I need the work table for a dispensing machine whose needle covers a field of 200 x 200 mm. Production is 400 a year.

Take the middle of the table's top as datum, with x across and y to the rear. It sits on a carriage with two pads at z = -8, each from x = 43.5 to 54 on its side and y = -41 to 41, with M4 threads at x = ±48, y = ±31. A fixed steel cover runs 2 below the pads' plane between them.

Clamping bars are screwed on top with M4 at (±30, 85), (±87, ±20) and (±30, -72). Workshops will also bolt on their own fixtures with M4. Work weighs up to 5 kg and may stand at an edge. The top must be free of screw heads, and it gets glue and solvent wipes. Lighter is better, since the table accelerates with the load.

The field sets the outline at 200 x 200. At 8 mm thick in 6061-T6 it weighs about 0.86 kg, a third of the same plate in steel.

Stiffness is ample. With 50 N spread along the front edge, 59 beyond the pads, it bends 50 x 59³ / (3 x 69,000 x 8,533) = 0.006 mm.

Four countersunk M4 screws hold it to the pads. Their heads take 2.5 of the thickness and stay level with the top. The bars' eight M4 threads go right through, so glue that gets in can be pushed out; for the four at x = ±30 the table must come off first, since the cover lies 2 below them. Eight more threads serve the workshops' fixtures: four near the corners at ±90 and four inside. No screw may go more than 8 into the table, and the workshops must be told so: at (±45, 13) a longer one presses on the pads and lifts the table, and at x = ±30 one that stands out 2 below scrapes the cover.

The blank is laser-cut from plate, and holes, threads and edges are finished on the mill. Corners are rounded 2. Black anodising gives a hard surface that stands wiping.

The part in FreeCAD (millimetres):

```python
"""Table. Origin: the middle of its top."""

import FreeCAD as App
import Part
from FreeCAD import Vector

TABLE = 200
TABLE_T = 8
TABLE_SCREWS, TABLE_CORNERS, TABLE_SPARE = (48, 31), 90, ((45, 13), (75, -22))
BAR_SCREWS = 30
REAR_SCREW_Y = 85
SIDE_SCREWS = (87, 20)
ANCHOR_SCREW_Y = -72
CLEAR = {3: 3.4, 4: 4.5, 5: 5.5, 8: 9}  # ISO 273, medium
HEADS = {"Cap": {3: (5.5, 3, 2.5), 4: (7, 4, 3), 5: (8.5, 5, 4)},  # diameter, height, key
         "Button": {3: (5.7, 1.65, 2), 4: (7.6, 2.2, 2.5), 5: (9.5, 2.75, 3)},
         "Flush": {3: (6.72, 1.86, 2), 4: (8.96, 2.48, 2.5)}}


def corners(a, b):
    return [(i * a / 2, j * b / 2) for i in (-1, 1) for j in (-1, 1)]


def about(size):
    return -size / 2, size / 2


def holes(shape, points, d, depth):
    """Holes from the top. At a thread's major diameter they are tapped."""
    return shape.cut([Part.makeCylinder(d / 2, depth, Vector(x, y, -depth)) for x, y in points])


def countersunk(shape, points, d, mouth, depth):
    shape = holes(shape, points, d, depth)
    sink = (mouth - d) / 2
    return shape.cut([Part.makeCone(d / 2, mouth / 2, sink, Vector(x, y, -sink)) for x, y in points])


def for_flush(shape, points, m, depth):
    return countersunk(shape, points, CLEAR[m], HEADS["Flush"][m][0], depth)


BAR_HOLES = {"rear": [(x, REAR_SCREW_Y) for x in about(2 * BAR_SCREWS)],
             "side": corners(2 * SIDE_SCREWS[0], 2 * SIDE_SCREWS[1]),
             "anchor": [(x, ANCHOR_SCREW_Y) for x in about(2 * BAR_SCREWS)]}

part = Part.makeBox(TABLE, TABLE, TABLE_T, Vector(-TABLE / 2, -TABLE / 2, -TABLE_T))
part = part.makeFillet(2, [e for e in part.Edges if e.BoundBox.ZLength > TABLE_T / 2])
part = for_flush(part, corners(2 * TABLE_SCREWS[0], 2 * TABLE_SCREWS[1]), 4, TABLE_T)
part = holes(part, sum(BAR_HOLES.values(), []) + corners(2 * TABLE_CORNERS, 2 * TABLE_CORNERS)
             + [(s * x, y) for x, y in TABLE_SPARE for s in (-1, 1)], 4, TABLE_T)

result = part
Part.show(result)
```
